Six sprung wheel arms hang from this member beside a tracked vehicle's hull. From the floor below the hull's middle, x forward and z up, M5 pivots lie at z = 37.8, x = -138, -86, -36, 14, 64, 114. M5 screws join it to posts at (-115.6, 49.5), (-65.1, 47.3), (-15.7, 45.1), (33.8, 43.0), (85.7, 40.7), (-121.9, 87.3), (-23.0, 83.0), (116.2, 73.4) and rollers at (-62.3, 88.7), (45.6, 84.0). M5 stays screw in at (-139.4, 88.6), (-122.9, 64.3), (99.7, 73.6), (137.2, 72.5), (100.2, 40.6). M3 spring anchors sit 29.3 ahead of and 26.6 above each pivot, the foremost 25.6 and 5.3. Each arm's 5.5 mm screw head circles its pivot at 15 mm radius, from 77 degrees above forward, where it must stop, through up to 45 degrees; the foremost must also stop after 36. The other five arms' lift is stopped by 4 mm pins, welded to the plate's hull side 23 mm from their pivots, at 113, 136, 132, 127 and 120 degrees above forward, tail to nose. Wheel collars between the rear pivots rise to z = 36. Wheels push up with 185 N, springs pull with 165 N; 600 yearly.

All the interfaces are holes or welded pins in one plane, so this is a flat 2 mm plate, laser cut, and powder coated once the pins are on.

The pivot holes reach down to z = 35.2, but the wheel collars between them rise to 36. Between the rear pivots the edge therefore stays at z = 40, and 10.5 mm lugs reach down to z = 33 round the pivot holes. That leaves 2.2 mm of steel below each hole, which is why the plate is S355 and not a soft folding grade. The rearmost lug also has a 3 mm root radius against cracking.

Curved slots 7 mm wide take the arms' screw heads. Each slot's front end is the droop stop, and the foremost slot is cut short to stop the lift as well. The other slots run on past the lift, which the welded pins stop. The model still lacks these pins.

Post, roller and pivot screws pass through 5.3 mm holes. The stays' screws need threads in 2 mm sheet, so their 6.4 mm holes take hardened clinch nuts and are masked from the paint. With a straight top edge the middles of the three upper holes would lie only 5.5 to 6 mm from it, and an M5 clinch nut needs about 7.1 mm, or the edge bulges and the nut grips less. Round pads of 7.2 mm radius therefore stand out from the edge there, by up to 1.7 mm, and the nuts are pressed in without a fixture to hold it.

The model, in build123d:

```python
"""Suspension plate, drawn flat: X forward and Y up from the floor below the hull's middle, the thickness along Z."""

from math import cos, degrees, radians, sin
from build123d import *

SHEET = 2
RAKE, TOP_HEIGHT = 2.5, 106
CLEAR = {3: 3.4, 4: 4.5, 5: 5.3, 6: 6.5}
CLINCH_HOLE = {3: 4.2, 4: 5.4, 5: 6.4}
CLINCH_EDGE = 7.2  # from the middle of an M5 clinch nut to the plate's edge; it needs about 7.1
EYE_R = 2
PAD_Z = 3
B608 = (8, 22, 7, 12.5)
WHEEL_R = B608[1] / 2
WHEEL_Z = PAD_Z + EYE_R + WHEEL_R
ARM_L = 24.5
ARM_ANGLE = -63
CRANK_L, CRANK_ANGLE, SLOT_W, SLOT_END = 15, 77, 7, 133
PIVOT_XS = (-138, *range(-86, 115, 50))
PIVOT_Z = WHEEL_Z - ARM_L * sin(radians(ARM_ANGLE))
ANCHOR, LAST_ANCHOR = (29.3, 26.6), (25.6, 5.3)  # spring anchors, from the pivot
PLATE_X, PLATE_EDGE_Z, LUG_Z, LUG_W = (-154, 142.5), 40, 33, 10.5
TAIL_ROOT_R = 3  # the rearmost lug, which the pulling run loads, has a round root
PLATE_TOP, PLATE_STEP_X, PLATE_STEP_Z = -18.5, 66, -23
SPARE_HOLE = (12.5, 66.5, 4.2)
POSTS = [(x, -61.5) for x in (-113, -62.5, -13, 36.5, 88.5)] + [(-121, -24), (-22, -24), (117.5, -27.5)]
ROLLERS = ((-61.5, -20), (46.5, -20))
SLEEVE_COLLAR_D = 11
SWINGS = (22, 45, 41, 36, 29, 36)
TAIL_STAYS, NOSE_STAYS = ((-138.5, -23.5), (-121, -47)), ((101, -28), (138.5, -27.5), (103, -61))
HULL = Pos(0, 0, TOP_HEIGHT) * Rot(0, RAKE, 0)


def world(x, z):
    """A place on the raked hull, measured from the floor."""
    p = (HULL * Pos(x, 0, z)).position
    return p.X, p.Z


def polar(length, angle, origin=(0, 0)):
    return origin[0] + length * cos(radians(angle)), origin[1] + length * sin(radians(angle))


PIVOTS = [(x, PIVOT_Z) for x in PIVOT_XS]
ANCHORS = [(x + dx, z + dz) for (x, z), (dx, dz) in zip(PIVOTS, [ANCHOR] * 5 + [LAST_ANCHOR])]


def rounded(*corners):
    """An outline through corners (x, y) or (x, y, radius)."""
    with BuildSketch() as outline:
        Polygon(*[c[:2] for c in corners], align=None)
        for x, y, r in (c for c in corners if len(c) == 3):
            fillet(outline.vertices().sort_by_distance((x, y, 0))[0], r)
    return outline.sketch


HEAD = {3: (5.5, 2.5), 4: (7, 3), 5: (8.5, 4), 6: (10, 5)}  # ISO 4762: head diameter, key

lug = LUG_W / 2
# The rearmost lug reaches as low as the others, to leave a web under its hole, and its corner is cut back to clear the track
bottom = [(PLATE_X[0], 45.5, 2), (PIVOT_XS[0] - 5.5, LUG_Z, 3.5), (PIVOT_XS[0] + lug, LUG_Z, 2), (PIVOT_XS[0] + lug, PLATE_EDGE_Z, TAIL_ROOT_R)]
for x in PIVOT_XS[1:4]:
    bottom += [(x - lug, PLATE_EDGE_Z), (x - lug, LUG_Z, 3.5), (x + lug, LUG_Z, 3.5), (x + lug, PLATE_EDGE_Z)]
bottom += [(PIVOT_XS[4] - lug, PLATE_EDGE_Z), (PIVOT_XS[4] - lug, LUG_Z, 3.5), (126, LUG_Z, 3), (PLATE_X[1] + 1, PLATE_EDGE_Z - 0.5, 2)]
top = [(*world(144.5, PLATE_STEP_Z + 1), 3), world(PLATE_STEP_X + 3, PLATE_STEP_Z + 1), (*world(PLATE_STEP_X - 2, PLATE_TOP), 3),
       (*world(-148, PLATE_TOP + 0.5), 3), (PLATE_X[0], 60, 10)]
# The slot's end holds the head of the crank's screw when the wheel hangs free.
inset = degrees((SLOT_W - HEAD[3][0]) / 2 / CRANK_L)
start, ends = CRANK_ANGLE + inset, [SLOT_END] * 5 + [CRANK_ANGLE + SWINGS[-1] - inset]
with BuildPart() as plate:
    with BuildSketch():
        add(rounded(*bottom, *top))
        with Locations(*[world(*p) for p in ROLLERS]):
            Circle(SLEEVE_COLLAR_D / 2 + 0.5)
        with Locations(world(*POSTS[3])):  # a web round the hole nearest the edge, under its screw's head
            Circle(HEAD[5][0] / 2)
        # Pads keep the edge away from the stays' clinch nuts; the foremost takes in the plate's upper corner
        with Locations(*[world(*p) for p in TAIL_STAYS + NOSE_STAYS]):
            Circle(CLINCH_EDGE)
        for pivot, end in zip(PIVOTS, ends):
            SlotArc(Edge.make_three_point_arc(*[polar(CRANK_L, a, pivot) for a in (start, (start + end) / 2, end)]), SLOT_W, mode=Mode.SUBTRACT)
        with Locations(*PIVOTS, *[world(*p) for p in (*POSTS, *ROLLERS)]):
            Circle(CLEAR[5] / 2, mode=Mode.SUBTRACT)
        with Locations(*[world(*p) for p in TAIL_STAYS + NOSE_STAYS]):
            Circle(CLINCH_HOLE[5] / 2, mode=Mode.SUBTRACT)
        with Locations(*ANCHORS):
            Circle(CLEAR[3] / 2, mode=Mode.SUBTRACT)
        with Locations(SPARE_HOLE[:2]):
            Circle(SPARE_HOLE[2] / 2, mode=Mode.SUBTRACT)
    extrude(amount=SHEET)

result = plate.part
```
